The upper run of a robot's track chain stretches with wear and needs carrying and tightening from below. Design the piece that the chain slides on.

Heights are from the line through the two wheel axles, which are 500 mm apart:
- A fixed flat roof lies at 73 mm. Two M6 jack screws come up through it, 38 mm either side of mid-span, and push the piece up by as much as 47 mm. Nothing else holds it.
- The undersides of the chain's rollers run at 103.7 mm before any lift. The side plates hang 2 mm lower, with 9.65 mm between the inner pair.
- Chain pull reaches 830 N; speed is 0.64 m/s.
- Wet grit, no lubrication.
- Four a year, replaced when worn.

The chain must slide on something soft, slippery and indifferent to water, so this is HDPE, milled from a block on both faces.

A blade 8 mm thick fits between the inner plates and carries the rollers, which also keeps the shoe in line with the chain. It is 270 mm long. Its ends fall away and the corners of its top are rounded at 40 mm, so rollers run on without a knock. At full lift the chain comes up at 17 degrees, so the ends fall 10 mm over their last 25 mm, which is 22 degrees. A fall of 5 mm would slope only 11, and from about 30 mm of lift each roller would strike the sharp corner at the shoe's end. The underside slopes to leave that end 7 mm thick. At rest the blade clears the rollers by 0.3 mm.

A 6.2 mm socket would leave only 0.9 mm of wall in the blade. The middle 100 mm is therefore thickened to 18 mm, ending 6 mm below the blade's top to clear the plates. The sockets are 20 mm deep, so the screws also hold the shoe upright.

At full lift and full pull each screw tip presses at roughly 13 MPa, 237 N on 18 mm2. That is high for HDPE, so look for sinking at service.

CAD program (CadQuery, mm):

```python
"""Tension shoe. Two jack screws raise it under the upper run: 47 mm of lift take up about 14 mm of wear. At 15.9 mm, one pitch, a cranked link shortens the chain; until then the last 2 mm hang slack."""

from math import pi, sin
import cadquery as cq

TRACK_CHAIN = dict(pitch=15.875, roller=10.16, tooth=8)  # ISO 606 10B-1
ROOT_TEETH = 43
POD_X = 95
POD_Y = 65
POD_T = 8
JACKS_X = (-38, 38)
JACK_SOCKET = 20


def pitch_radius(chain, teeth):
    return chain["pitch"] / 2 / sin(pi / teeth)


GUIDE_FOOT, GUIDE_TOP = POD_Y + POD_T, pitch_radius(TRACK_CHAIN, ROOT_TEETH) - TRACK_CHAIN["roller"] / 2 - 0.3

half = [(POD_X, GUIDE_FOOT), (POD_X + 40, GUIDE_TOP - 17), (POD_X + 40, GUIDE_TOP - 10), (POD_X + 15, GUIDE_TOP)]  # the ends slope more steeply than the chain at full lift

guide = (
    cq.Workplane("XY")
    .workplane(offset=-TRACK_CHAIN["tooth"] / 2)
    .polyline(half + [(-x, y) for x, y in half[::-1]])
    .close()
    .extrude(TRACK_CHAIN["tooth"])
    .edges("|Z")
    .edges(">Y")
    .fillet(40)
)

jack_block = cq.Workplane("XY", origin=(0, GUIDE_FOOT, 0)).box(
    JACKS_X[1] - JACKS_X[0] + 24, GUIDE_TOP - 6 - GUIDE_FOOT, 18, centered=(True, False, True)
)

shoe = (
    guide.union(jack_block)
    .copyWorkplane(cq.Workplane("XZ", origin=(0, GUIDE_FOOT, 0)))
    .pushPoints([(x, 0) for x in JACKS_X])
    .hole(6.2, JACK_SOCKET)
)

result = shoe
```
